Keep dust and spilled drinks out of the battery hatch on top of a delivery robot. That is the whole job of this part.

The hatch is a 170 mm square hole with 12 mm corner radii in a flat, powder-coated deck. A flat cover, 208 mm square, is held 2 mm above the deck by four round spacers, 8 mm across, centred at (±95, ±59) mm from the hatch's middle. The seal has to close that 2 mm gap all the way round. It must not hang into the opening, because the battery is lifted through it, and it should stay on the deck when the cover is off. The cover is opened a few times a year. We need 1,000 seals a year.

The spacers decide how wide the seal can be. Their inner edges lie 91 mm from the middle and the hatch's edge lies at 85, so there are 6 mm to use. I make the ring 5 mm wide, from 85.5 to 90.5, with 0.5 mm left on each side for placing it by hand.

Closed-cell foam, 3 mm thick, is squeezed by a third when the cover comes down on its spacers. That takes up small unevenness without bowing the cover, and closed cells do not soak up a spill. An adhesive back holds the ring on the deck.

It is cut in one piece on a steel-rule die, which is cheap at this volume and leaves no joints to leak. The inner corners repeat the hatch's 12 mm radius, and the outer ones are 17 mm, so the width stays even around the bends.

The model, in build123d:

```python
"""Hatch gasket."""

from build123d import *

HATCH_W, HATCH_R = 170, 12  # the hatch's width and corner radius
GASKET_BORE, GASKET_W, GASKET_T = HATCH_W + 1, 5, 3  # foam round the opening, squeezed by a third down to the cover's spacers

with BuildPart() as gasket:
    with BuildSketch():
        RectangleRounded(GASKET_BORE + 2 * GASKET_W, GASKET_BORE + 2 * GASKET_W, HATCH_R + GASKET_W)
        RectangleRounded(GASKET_BORE, GASKET_BORE, HATCH_R, mode=Mode.SUBTRACT)
    extrude(amount=GASKET_T)

result = gasket.part
```
